- Closes the gap over one leaf of an air shower's double door when the leaf is shut
- Sits on a door stop under the header: a face 426 mm long and 20 high, its flat part from 2 to 18 mm below the header
- The shut leaf stops 5 mm in front of that face and covers it from 4 mm below the header downward
- At the hinge end, the upright seal's edge lies 18 mm in from the door post. The stop starts at the post
- A closer shuts the leaf with about 13 N m, and must also press it fully home on a magnet, so the seal may take only a small share
- -5 to 45 °C, wiped with 70% isopropanol
- 480 a year

A closed bulb would push back hard over this length, and the closer has a magnet to reach as well. I choose a V-shaped lip, which bends instead of being crushed.

It is extruded in EPDM of 50 Shore A, with 1 mm walls, and cut to length. EPDM stands isopropanol, and one constant section needs only a die.

The base is 10 wide. It lies from 8 to 18 mm below the header, so it stays on the flat of the stop and behind the leaf. Its back is bonded on.

The lip leans 30° from the base and stands 6.5 high when free. The shut leaf leaves 5, so it is pressed in by 1.5, or 23%, which allows for a leaf that hangs a little out of true.

The length is 408: the stop's 426 less the 18 that the upright seal takes. The two butt without overlapping.

CAD program (FreeCAD, mm):

```python
"""Head seal. It runs along x, with the origin in the middle of its length and overall width, and its bonded back on z = 0; y points up to the header, and the fold lies on that side."""

import math
import FreeCAD as App
import Part
from FreeCAD import Vector

WIDTH = 1720
BOX = 250
HALF = WIDTH / 2 - BOX
SPACER_HEAD = {5: (10, 1), 6: (13, 1.5)}  # flat heads of the rivet nuts that keep door frames and roof a taped joint off the boxes
FRAME_X = HALF - SPACER_HEAD[5][1]
FRAME_W = 50
JAMB_X = FRAME_X - FRAME_W
SEAL_WALL, SEAL_LEAN = 1, 30  # of EPDM 50 Shore A; angle of a door seal's lip
STOP_SEAL, STOP_SEAL_IN = (10, 6.5), 13  # width and free height; from the frame to its middle
LOCK_X, LOCK_L = 75, 110
LOCK_GAP = 3
HEAD_STOP_L = JAMB_X - LOCK_X - LOCK_L / 2 - LOCK_GAP
HEAD_SEAL_L = HEAD_STOP_L - STOP_SEAL_IN - STOP_SEAL[0] / 2
X = Vector(1, 0, 0)
Z = Vector(0, 0, 1)


def strip(start, heading, steps, t):
    """Section of one wall thickness. One face follows the steps, each a length or (radius, turn); the rubber lies to its left."""
    at, way = Vector(*start), App.Rotation(Z, heading).multVec(X)
    first = Part.LineSegment(at, at + Z.cross(way) * t).toShape()
    right, left = [], []
    for step in steps:
        faces = ((right, at), (left, at + Z.cross(way) * t))
        if isinstance(step, tuple):
            radius, turn = step
            centre = at + Z.cross(way) * math.copysign(radius, turn)
            for edges, point in faces:
                points = [centre + App.Rotation(Z, turn * k / 2).multVec(point - centre) for k in range(3)]
                edges.append(Part.Arc(*points).toShape())
            bend = App.Rotation(Z, turn)
            at, way = centre + bend.multVec(at - centre), bend.multVec(way)
        else:
            for edges, point in faces:
                edges.append(Part.LineSegment(point, point + way * step).toShape())
            at = at + way * step
    last = Part.LineSegment(at, at + Z.cross(way) * t).toShape()
    return Part.Face(Part.Wire(right + [last] + left[::-1] + [first]))


def length_of(section, length):
    """A section, drawn in y and z, that runs along x."""
    # a third of a turn about the diagonal takes x to y, y to z and z to x
    place = App.Placement(Vector(-length / 2, 0, 0), App.Rotation(Vector(1, 1, 1), 120))
    return section.transformed(place.toMatrix()).extrude(X * length)


size = STOP_SEAL
length = HEAD_SEAL_L

(width, height), fold, lean = size, 1.5 * SEAL_WALL, math.radians(SEAL_LEAN)
lip = (height - fold * (1 + math.cos(lean))) / math.sin(lean)

result = length_of(strip((-width / 2, 0, 0), 0, [width - fold, (fold, 180 - SEAL_LEAN), lip], SEAL_WALL), length)
Part.show(result)
```
